- Closes the motor controller on a spray drone's arm and carries off its heat.
- Datum: sealing plane z = 0, middle of the box; x outward along the arm.
- Box rim: 136 x 71 mm, corner radius 5, with a gasket. Screw posts at (±63, ±30.5).
- Two rows of transistors at x 7 and 36, 61 mm long, with tops at z -0.1. A 1 mm thermal pad on each is to be squeezed to 0.8 mm.
- Capacitors inboard of x = -3 need 15 mm of height.
- A lamp lens, 15 x 52 mm, sits on top at x -67 to -52, and its wires go inside.
- Heat: 60 W in hover, in the wash of the rotor above.
- IP56, spray chemicals. 20,000 a year.

Heat decides this part. The lid is itself the heat sink, die cast in A380 with 1.8 mm walls and painted.

Two bars, 10 mm wide, reach down from the roof to z = 0.7. That leaves 0.8 mm over the transistors, so the pads are squeezed as asked. Above the bars the roof lies at z = 6 and carries ten fins, 11 mm high. Over the capacitors it steps up to 17 mm, where eight low fins add 3 mm. The step stands at x = -0.5, because its inner wall leans inboard by 0.4 mm on the way up. From x = -1 that wall would reach x = -3.2 at the top, 0.2 mm into the capacitors' space; from -0.5 it reaches x = -2.7 and clears them by 0.3 mm. Roof, sides and fins give about 0.03 m². With some 70 W/m²K in the wash, 60 W warm the lid by 60 / (0.03 x 70) = 29 K, to be measured.

All fins run across the arm and taper by 2.5 to 3 degrees, so that they leave the die. Four bosses take the screws down to the sealing plane. A 6 x 36 mm slot under the lens passes the lamp's wires, and the bonded lens closes it.

CAD program (FreeCAD, mm):

```python
"""Controller lid. The heat sink: fins above, and two bars below that reach down to the transistors. In the rotor's wash their 60 W warm it by 30 K.
Here z = 0 is the axis of the arm's tube, and the sealing plane lies at z = 46."""

import math
import FreeCAD as App
import Part
from FreeCAD import Vector

SIDES = (1, -1)
DRAFT = 1.0
ESC_HALF = (68, 35.5)
ESC_POSTS = (63, 30.5)
ESC_LID = 46
ESC_STEP, ESC_ROOF, ESC_HUMP, ESC_FINS = -0.5, 52, 63, 66  # the hump covers the capacitors; its inner wall leans to x = -2.7, and they begin at -3
ESC_BOARD_Z = 42
FET_X = (7, 36)
FET_H = 2.3
FET_TOP = ESC_BOARD_Z + 1.6 + FET_H
PAD_GAP = 0.8


def rect(u0, u1, v0, v1, r=0):
    return (u0, u1, v0, v1, r)


def corners(u, v):
    return [(a * u, b * v) for a in SIDES for b in SIDES]


def sketch(outline, level, grow=0.0):
    """A wire at a level from a rectangle with corner radius. grow moves its sides outward."""
    u0, u1, v0, v1, r = outline
    u0, u1, v0, v1 = u0 - grow, u1 + grow, v0 - grow, v1 + grow
    if not r:
        points = [Vector(u0, v0, level), Vector(u1, v0, level), Vector(u1, v1, level), Vector(u0, v1, level)]
        return Part.makePolygon(points + points[:1])
    r += grow
    turns = []
    for x, y, start in ((u0 + r, v0 + r, 180), (u1 - r, v0 + r, 270), (u1 - r, v1 - r, 0), (u0 + r, v1 - r, 90)):
        angles = [math.radians(start + turn) for turn in (0, 45, 90)]
        turns.append([Vector(x + r * math.cos(a), y + r * math.sin(a), level) for a in angles])
    edges = []
    for turn, following in zip(turns, turns[1:] + turns[:1]):
        edges.append(Part.Arc(*turn).toShape())
        edges.append(Part.LineSegment(turn[-1], following[0]).toShape())
    return Part.Wire(edges)


def lean(depth, draft):
    return abs(depth) * math.tan(math.radians(draft))


def pad(outline, start, end, draft, at=((0, 0),), grow=0.0):
    """Solids from one level to another, one at each place. They narrow from start."""
    wires = [sketch(outline, start, grow), sketch(outline, end, grow - lean(end - start, draft))]
    solid = Part.makeLoft(wires, True, True)
    return [solid.translated(Vector(x, y, 0)) for x, y in at]


ESC_PLAN = rect(-ESC_HALF[0], ESC_HALF[0], -ESC_HALF[1], ESC_HALF[1], 5)
LAMP_X = -61


def lid_form(inset):
    hump = rect(-ESC_HALF[0], ESC_STEP, -ESC_HALF[1], ESC_HALF[1], 5)
    return [solid for plan, top in ((ESC_PLAN, ESC_ROOF), (hump, ESC_HUMP)) for solid in pad(plan, ESC_LID, top - inset, 1.5, grow=-inset)]


LID_SCREWS = [(x, y, ESC_ROOF if x > 0 else ESC_HUMP) for x, y in corners(*ESC_POSTS)]

base, hump = lid_form(0)
part = base.fuse(hump).removeSplitter()
for cavity in lid_form(1.8):
    part = part.cut(cavity).removeSplitter()

bars = pad(rect(-5, 5, -31.2, 31.2, 1), ESC_ROOF - 1, FET_TOP + PAD_GAP, 2, at=[(x, 0) for x in FET_X])
part = part.fuse(bars).removeSplitter()
fins = pad(rect(-1.2, 1.2, -33, 33), ESC_ROOF - 0.5, ESC_HUMP, 2.5, at=[(3.5 + 5.8 * k, 0) for k in range(10)])
part = part.fuse(fins).removeSplitter()
fins = pad(rect(-1, 1, -32, 32), ESC_HUMP - 0.5, ESC_FINS, 3, at=[(-48 + 6 * k, 0) for k in range(8)])
part = part.fuse(fins).removeSplitter()

for x, y, top in LID_SCREWS:
    foot = Vector(x, y, ESC_LID)
    height = top - ESC_LID
    post = Part.makeCone(8.6 / 2 - lean(height - 1, DRAFT), 8.6 / 2, height - 1, foot)
    hole = Part.makeCone(4.4 / 2 + lean(height, DRAFT), 4.4 / 2, height, foot)
    part = part.fuse(post).removeSplitter()
    part = part.cut(hole).removeSplitter()

lamp = Part.Face(sketch(rect(LAMP_X - 3, LAMP_X + 3, -18, 18, 2), ESC_HUMP - 2)).extrude(Vector(0, 0, 2))
part = part.cut(lamp).removeSplitter()

result = part
Part.show(result)
```
